At a robot's tail one part has to carry the battery on top and the swivel caster beneath. Coordinates: x from the robot's middle, y rearward from the axle, z from the floor. The caster's plate meets it at z = 63, with four M4 screws on a 38 mm square about (0, 95) that can only be driven from below. Four spacers, also ending at z = 63, have M4 threads at (±72, 66) and (±72, 106). The battery, 118 x 72 x 42 mm and 0.66 kg, slides in from the rear on 3 mm foam pads until its front is at y = 54; its plugs are 34 mm above its base. A moving bridge fills the space ahead of y = 46 and outside x = ±82. If the robot is set down on its tail, the caster takes 100 N. Indoor use; 40 a year.

Caster screws come from below and the battery covers the top, so there is no place for nuts. The shelf itself must hold the threads. In 4 mm steel an M4 thread has nearly six turns, and steel takes repeated caster knocks better than aluminium threads of that length.

Between the spacers the span is 144 mm. At 100 N in the middle the moment is 100 x 144 / 4 = 3600 N mm, and even if two of the thread holes lay in that section, the stress would be about 21 MPa.

The blank is laser-cut and bent once. It is 160 mm wide, 2 mm clear of the bridge on each side. The front lip stops the battery at y = 53.8 and stays 3.8 mm behind the bridge. It rises 20 mm above the shelf, well under the plugs. The rear corners are rounded to 10 mm. Zinc plating protects the steel from wet floors.

CAD program (CadQuery, mm):

```python
"""Battery shelf."""

import cadquery as cq

CASTER_Y = 95
CASTER_H = 63
CASTER_HOLES = [(x, y) for x in (-19, 19) for y in (-19, 19)]
SHELF_T, SHELF_X, SHELF_REAR, SHELF_LIP, SHELF_POSTS = 4, 80, 122, 24, [(x, y) for x in (-72, 72) for y in (66, 106)]
SHELF_Z = CASTER_H
SHELF_TOP = SHELF_Z + SHELF_T
BATTERY_FRONT = 54
SHELF_SECTION = [(SHELF_REAR, SHELF_TOP), (BATTERY_FRONT - 0.2, SHELF_TOP), (BATTERY_FRONT - 0.2, SHELF_Z + SHELF_LIP)]
CLEAR = {2: 2.4, 2.2: 2.6, 2.5: 2.9, 3: 3.4, 4: 4.5, 5: 5.5}

SHELF_FRONT = BATTERY_FRONT - 0.2 - SHELF_T
CASTER_SCREWS = [(x, y + CASTER_Y) for x, y in CASTER_HOLES]


def holes(spots, d):
    return cq.Workplane("XY", origin=(0, 0, SHELF_Z)).pushPoints(spots).circle(d / 2).extrude(SHELF_T)


# Sheet of one thickness along a section, with inside radii of one thickness.
shelf = (
    cq.Workplane("YZ")
    .polyline([*SHELF_SECTION, (SHELF_FRONT, SHELF_Z + SHELF_LIP), (SHELF_FRONT, SHELF_Z), (SHELF_REAR, SHELF_Z)])
    .close()
    .extrude(SHELF_X, both=True)
    .edges("|X")
    .edges(cq.selectors.NearestToPointSelector((0, *SHELF_SECTION[1])))
    .fillet(SHELF_T)
    .edges("|X")
    .edges(cq.selectors.NearestToPointSelector((0, SHELF_FRONT, SHELF_Z)))
    .fillet(2 * SHELF_T)
)

shelf = shelf.faces(">Y").edges("|Z").fillet(10)
shelf = shelf.faces(">Z").edges("|Y").fillet(3)
shelf = shelf.cut(holes(SHELF_POSTS, CLEAR[4]))
shelf = shelf.cut(holes(CASTER_SCREWS, 4))

result = shelf
```
